Two of these arms per quadcopter, 200,000 a year, each carry a motor and swing 118° about a vertical post, one on each side of the craft. Distances run from the post's axis and heights from the arm's lower edge. The post is 6.4 mm across; the arm's root lies between a seat at 4.3 mm and a shell at 10.5 mm, in a pocket of 8 mm radius whose walls stop the swing. A sprung washer, 10.6 mm across, presses on the root with 13 to 17 N through two opposite bumps, 1 mm high with ramps that each span 17° of turn, that point to mid-swing. The motor stands at 95 mm, 8.5 mm up, on three M1.6 screws on a 9.5 mm circle. A light window 21 mm long sits at 58 mm, and a separate cover with a leg closes the underside. Five wires run to the body. Thrust is 0.95 N; a hard landing pushes up with 8 N at 100 mm.

Landing governs: 8 N x 100 mm is 800 N mm at the post, against 90 N mm from thrust. I make the arm a channel 10 mm wide, open below, with 1.1 mm walls and a crown that rises to 15 mm near the root and falls to 11.6 mm at 80 mm. At this volume it is moulded in ABS, and the open underside lets the core out and the wires in.

The eye is 6 mm high, which leaves 0.2 mm of play between the shells. Two ribs tie its sleeve to the beam, and a 2.4 mm web backs the faces that meet the stops. The eye is open at its tail, so the wires wind onto the 8.7 mm sleeve as the arm folds.

Two valleys in the eye's top take the washer's bumps. A quarter of the ramp is left at either stop, so the spring keeps pressing. The arm is symmetrical about its middle, and one tool serves both sides.

The part in CadQuery (millimetres):

```python
"""Front arm."""

import math
import cadquery as cq

WALL = 1.1
DRAFT, PIN_DRAFT = 1, 0.6
PILOT = 1.3
BOSS = 3.6
SIDES = (1, -1)
ARM_LENGTH, ARM_HALF = 95, 5
FRONT_FOLD = 118
FRONT_ROWS = [(4, 9.7, 10.2), (11.5, 9.7, 10.2), (23, 12.2, 15), (80, 10.2, 11.6), (85.5, 7.9, 8.3), (88, 7.9, 8.3)]  # x, side, crown
HEEL = (8.5, 14)  # where the lower edge climbs to the eye
EYE_R, EYE_LOW, EYE_TOP, EYE_ROOM = 6.8, 4.3, 10.3, 7.6  # it turns between two shells, with 0.2 of play
TAIL_NOTCH = [(-9, -8), (-1, -8), (-1, 8), (-9, 8)]  # the eye is open here, and the wires wind on its sleeve
NECK_MOUTH = [(2, -4.9), (5.2, -3.75), (6, -3.75), (6, 3.75), (5.2, 3.75), (2, 4.9)]
POST_D = 6.4
POST_TOP = 15.5
SLEEVE_D = 8.7
DETENT_D = 10.6
DETENT_LOW = 9.7
DETENT_H = 1
DETENT_TIP, DETENT_RAMP, DETENT_LEFT = 4, 17, 0.25  # degrees of half a bump's tip and of a ramp; the share of the ramp that is left at a stop
NECK_RIB, NECK_SOLID = (0.7, 2.1), 11  # its faces, from the arm's middle; the two ribs are one up to this x
STOP_X, STOP_WEB, STOP_LOW = 6.4, 2.4, 7.4  # a web behind the faces that meet the stops; the wires pass under it
POD_R, POD_TOP_R, POD_H, POD_DECK, POD_BLEND = 10.7, 10, 8.5, 1.2, 0.5
LOBE, LOBE_H = [(2, 9.6), (13.3, 4.4, 5.5)], 5.7  # the pod's nose, from the motor's axis
GUARD_NOTCH = (11.6, 4.6, 3.6)  # from the motor's axis, width, floor
COVER_T = 1.1
ROOT_SCREW, COVER_SEAT = 21, 1.6
POD_SCREWS = [(ARM_LENGTH + 1.6, s * 6) for s in SIDES]
COVER_SCREWS = [(ROOT_SCREW, 0), *POD_SCREWS]
WINDOW_X = 58
WINDOW_L = 21
WINDOW_H = 5
CLIP_ROOM = 4.4
MOTOR_HOLES = [(4.75 * math.cos(math.radians(a)), 4.75 * math.sin(math.radians(a))) for a in (0, 120, 240)]
LEAD_HOLE = (-6.3, 3.2)  # place and diameter


def lean(height, draft=DRAFT):
    return abs(height) * math.tan(math.radians(draft))


def oblong(x0, x1, y0, y1):
    (x0, x1), (y0, y1) = sorted((x0, x1)), sorted((y0, y1))
    return [(x0, y0), (x1, y0), (x1, y1), (x0, y1)]


def around(x, y, width, length):
    return oblong(x - width / 2, x + width / 2, y - length / 2, y + length / 2)


def outline(points, z=0, inset=0):
    """A wire through corners (x, y, radius) at the height z, with every edge moved in by inset."""
    if sum(p[0] * q[1] - q[0] * p[1] for p, q in zip(points, points[1:] + points[:1])) < 0:
        points = points[::-1]
    corners, runs = [cq.Vector(p[0], p[1], z) for p in points], []
    for k, corner in enumerate(corners):
        before, after = (corner - corners[k - 1]).normalized(), (corners[(k + 1) % len(corners)] - corner).normalized()
        turn = math.atan2(before.cross(after).z, before.dot(after))
        inward = cq.Vector(-before.y - after.y, before.x + after.x, 0).normalized()
        corner = corner + inward * (inset / math.cos(turn / 2))
        if len(points[k]) > 2 and points[k][2]:
            r = max(points[k][2] - math.copysign(1, turn) * inset, 0.3)
            reach = r * math.tan(abs(turn) / 2)
            runs.append([corner - before * reach, corner + inward * math.copysign(r / math.cos(turn / 2) - r, turn), corner + after * reach])
        else:
            runs.append([corner])
    edges = []
    for run, following in zip(runs, runs[1:] + runs[:1]):
        edges += [cq.Edge.makeThreePointArc(*run)] if len(run) > 1 else []
        edges.append(cq.Edge.makeLine(run[-1], following[0]))
    return cq.Wire.assembleEdges(edges)


def block(points, z0, z1, draft=DRAFT):
    """A drafted prism: the outline stands at z0 and narrows toward z1."""
    return cq.Workplane(obj=cq.Solid.makeLoft([outline(points, z0), outline(points, z1, lean(z1 - z0, draft))], True))


def pegs(places, d, z0, z1, draft=DRAFT):
    """Round bosses or holes, d across at z0, that narrow toward z1."""
    peg = cq.Solid.makeCone(
        d / 2, d / 2 - lean(z1 - z0, draft), abs(z1 - z0), cq.Vector(0, 0, z0), cq.Vector(0, 0, 1 if z1 > z0 else -1)
    )
    return cq.Workplane("XY").pushPoints(places).eachpoint(lambda loc: peg.moved(loc))


def holes(places, d, z0, z1):
    return cq.Workplane("XY", origin=(0, 0, z0)).pushPoints(places).circle(d / 2).extrude(z1 - z0)


def pilots(places, z0, z1):
    """Deep cored holes for self-tapping screws that enter at z0."""
    return pegs(places, PILOT + 0.1, z0, z1, PIN_DRAFT)


def beam(rows, inset=0):
    """An arm's crowned beam, or with an inset the channel in it."""
    sections, low = [], -inset
    for x, side, crown in rows:
        foot, top = ARM_HALF - inset * WALL + lean(low), ARM_HALF - inset * WALL - lean(side - inset * WALL)
        sections.append(
            cq.Workplane("YZ", origin=(x, 0, 0))
            .moveTo(top, side - inset * WALL)
            .threePointArc((0, crown - inset * WALL), (-top, side - inset * WALL))
            .lineTo(-foot, low)
            .lineTo(foot, low)
            .close()
            .val()
        )
    return cq.Workplane(obj=cq.Solid.makeLoft(sections, True))


def window(x, gap=0):
    half = WINDOW_L / 2 + gap
    profile = [(x - half - 0.4, -1), (x + half + 0.4, -1), (x + half, WINDOW_H + gap), (x - half, WINDOW_H + gap)]
    return cq.Workplane("XZ", origin=(0, 8, 0)).polyline(profile).close().extrude(16).edges("|Y and >Z").fillet(1.2)


def detent_lobe(z, middle, half, r0, r1):
    """A lobe under the height z, level for half degrees each way and then ramped: one of the detent's bumps, or the valley it drops into."""
    edges = [(-half - DETENT_RAMP, 0), (-half, DETENT_H), (half, DETENT_H), (half + DETENT_RAMP, 0)]
    sections = [
        cq.Workplane("XZ")
        .polyline(oblong(r0, r1, z - depth, z + 0.2))
        .close()
        .val()
        .rotate(cq.Vector(0, 0, 0), cq.Vector(0, 0, 1), middle + angle)
        for angle, depth in edges
    ]
    return cq.Workplane(obj=cq.Solid.makeLoft(sections, True))


rows = FRONT_ROWS
fold = FRONT_FOLD

motor, bosses = [(ARM_LENGTH, 0)], COVER_SEAT + WALL
pod_draft = math.degrees(math.atan((POD_R - POD_TOP_R) / POD_H))

room = (
    beam([(5.6, *rows[0][1:]), *rows[1:]], 1)
    .cut(holes([(0, 0)], 2 * EYE_R, EYE_ROOM, 15))
    .union(pegs([(0, 0)], 2 * (EYE_R - WALL), EYE_LOW - 1, EYE_ROOM))
    .union(block(NECK_MOUTH, EYE_LOW - 1, EYE_ROOM))
    .union(block(TAIL_NOTCH, EYE_LOW - 1, EYE_ROOM, draft=3))
    .cut(pegs([(0, 0)], SLEEVE_D, EYE_ROOM + 1, EYE_LOW - 2))
    .union(pegs(motor, 2 * (POD_R - WALL + lean(1, pod_draft)), -1, POD_H - POD_DECK, pod_draft))
    .cut(pegs(COVER_SCREWS, BOSS, bosses, 15, -DRAFT))
)
for side, (x, y) in zip(SIDES, POD_SCREWS):
    room = room.cut(block(oblong(x - 1.2, x + 1.2, y, side * POD_R), bosses, POD_H, draft=-DRAFT))
    room = room.cut(block(oblong(2, ROOT_SCREW, side * NECK_RIB[0], side * NECK_RIB[1]), EYE_LOW, 15, draft=-PIN_DRAFT))  # ties the sleeve to the beam
room = (
    room.cut(block(oblong(2, NECK_SOLID, -NECK_RIB[1], NECK_RIB[1]), EYE_LOW, 15, draft=-PIN_DRAFT))
    .cut(block(around(STOP_X, 0, STOP_WEB, 2 * ARM_HALF), STOP_LOW, 15, draft=-PIN_DRAFT))
    .cut(block(around(ARM_LENGTH + POD_R - 1.5, 0, 3.4, 1), COVER_T, POD_H, draft=-DRAFT))  # the cover bears on it
)

valley = 90 - abs(fold) / 2 + DETENT_TIP - DETENT_LEFT * DETENT_RAMP
cam = (
    detent_lobe(DETENT_LOW, 90, valley, 2, EYE_R + 0.5)
    .union(detent_lobe(DETENT_LOW, 270, valley, 2, EYE_R + 0.5))
    .intersect(holes([(0, 0)], DETENT_D + 0.6, EYE_ROOM, 12))
    .union(holes([(0, 0)], DETENT_D + 0.6, DETENT_LOW, 12))
)

pod = pegs(motor, 2 * POD_R, 0, POD_H, pod_draft).faces(">Z").edges().fillet(POD_BLEND)

nose = [(ARM_LENGTH + x, -y, *r) for x, y, *r in LOBE] + [(ARM_LENGTH + x, y, *r) for x, y, *r in LOBE[::-1]]
lobe = block(nose, 0, LOBE_H, draft=2).faces(">Z").edges().chamfer(POD_BLEND - 0.1)

heel = (
    cq.Workplane("XZ", origin=(0, 8, 0))
    .polyline([(-8, -1), (HEEL[1] + 1.3, -1), (HEEL[0], EYE_LOW), (-8, EYE_LOW)])
    .close()
    .extrude(16)
)
start, width, floor = GUARD_NOTCH
shell = (
    beam(rows)
    .cut(heel)
    .union(pegs([(0, 0)], 2 * EYE_R, EYE_LOW, EYE_TOP))
    .union(pod)
    .union(lobe)
    .cut(block(oblong(ARM_LENGTH + start, ARM_LENGTH + 16, -width / 2, width / 2), floor, 8, draft=-3))  # a propeller guard hooks in here
    .cut(room)
    .cut(window(WINDOW_X, 0.1))
    .cut(cam)
    .cut(pegs([(0, 0)], POST_D + 0.2, EYE_LOW, POST_TOP, PIN_DRAFT))
    .cut(pegs([(0, 0)], POST_D + 0.7, EYE_LOW, EYE_LOW + 0.5, 45))  # lead-in
    .cut(pilots([(ROOT_SCREW, 0)], bosses, rows[2][2] - 2))
    .cut(holes(POD_SCREWS, PILOT, 0, POD_H))
    .cut(holes(motor, CLIP_ROOM, 5, POD_H))
    .cut(holes([(ARM_LENGTH + x, y) for x, y in MOTOR_HOLES], 1.8, POD_H - POD_DECK, POD_H))
    .cut(holes([(ARM_LENGTH + LEAD_HOLE[0], 0)], LEAD_HOLE[1], POD_H - POD_DECK - 0.5, POD_H))
)

result = shell
```
